A curved steel tray runs round a robot pedestal and carries a cable chain. It needs supports on the pedestal's flat side wall, and this is one of them.

Measure from the centre of four M8 threads in the wall, 54 mm apart across and 32 mm apart in height; the wall is 10 mm thick. The tray's flat underside lies 90 mm above that point. Straight out from it, the tray begins 199 mm from the wall and ends 358 mm from it. Tray, chain and cables weigh about 25 kg over three supports, but people lean on such things, so count on 300 N at the middle of the tray. The tray must be fixed for good. Welding shop, indoors. We need 800 a year.

An angle does this with one bend: a leg on the wall and an arm under the tray. It is laser cut from 8 mm S235, which welds to the steel tray, and folded on the brake with a 10 mm inside radius.

The arm reaches 330 mm from the wall, so it lies under 131 mm of the tray's width without showing past its edge. It is 100 mm wide at the bend and tapers to 60 mm at the tip, where the moment runs out. 300 N and a third of the tray's weight, 82 N, at 279 mm make 106 N m. Across the upper pair of 9 mm holes, the weakest section, that gives 106,000 / (82 × 8² / 6) = 121 MPa, about half of yield.

The leg runs 36 mm below the middle of the screws, which leaves 15.5 mm of steel under the lower holes. The edges under the arm are broken, since hands reach there. The bracket is painted after the tray is welded on.

The part in FreeCAD (millimetres):

```python
"""Side bracket. The origin is on the wall's face at the arm's underside, 82 mm above the middle of the four screws; y points out from the wall and z up."""

import math
import FreeCAD as App
import Part
from FreeCAD import Vector

CLEARANCE = {3: 3.4, 4: 4.5, 5: 5.5, 6: 6.6, 8: 9, 10: 11, 12: 13.5, 16: 17.5, 20: 22}


def bend_radius(t):
    return 1.25 * t


def setback(t):
    """From the start of a bend to the outside of its flange."""
    return bend_radius(t) + t


def folded(width, reach, t):
    """A square bend down from the arm, with its flange against the wall. The inside radius is 1.25 thicknesses."""
    x, r, root = -width / 2, bend_radius(t), setback(t)
    low = -r - reach
    c = math.sqrt(0.5)
    outside = Part.Arc(Vector(x, 0, -r), Vector(x, root - root * c, root * c - r), Vector(x, root, t))
    inside = Part.Arc(Vector(x, root, 0), Vector(x, root - r * c, r * c - r), Vector(x, t, -r))
    edges = [
        Part.LineSegment(Vector(x, 0, low), Vector(x, 0, -r)).toShape(),
        outside.toShape(),
        Part.LineSegment(Vector(x, root, t), Vector(x, root, 0)).toShape(),
        inside.toShape(),
        Part.LineSegment(Vector(x, t, -r), Vector(x, t, low)).toShape(),
        Part.LineSegment(Vector(x, t, low), Vector(x, 0, low)).toShape(),
    ]
    return Part.Face(Part.Wire(edges)).extrude(Vector(width, 0, 0))


BRACKET_T, BRACKET_W, BRACKET_HOLES, BRACKET_Z = 8, 100, (54, 32), -72
CHAIN_H = 62
CHAIN_LOW = 55
TRAY_T = 6
TRAY_TOP = CHAIN_LOW - CHAIN_H / 2
BRACKET_ARM = TRAY_TOP - TRAY_T - BRACKET_T - BRACKET_Z  # height of a bracket's arm over its screws
reach = 330
skew = 0

half, root = BRACKET_W / 2, setback(BRACKET_T)
points = [(-half, root), (half, root), (half, 30), (skew + 30, reach), (skew - 30, reach), (-half, 30)]
profile = Part.makePolygon([Vector(x, y, 0) for x, y in points + points[:1]])
arm = Part.Face(profile).extrude(Vector(0, 0, BRACKET_T))
tip = [e for e in arm.Edges if e.CenterOfMass.y > reach - 0.01 and e.BoundBox.ZLength > BRACKET_T / 2]
arm = arm.makeFillet(8, tip)

bracket = arm.fuse(folded(BRACKET_W, BRACKET_ARM + 26, BRACKET_T)).removeSplitter()

holes = [
    Part.makeCylinder(
        CLEARANCE[8] / 2,
        BRACKET_T + 2,
        Vector(u * BRACKET_HOLES[0] / 2, -1, -BRACKET_ARM + v * BRACKET_HOLES[1] / 2),
        Vector(0, 1, 0),
    )
    for u in (-1, 1)
    for v in (-1, 1)
]

result = bracket.cut(holes)
Part.show(result)
```
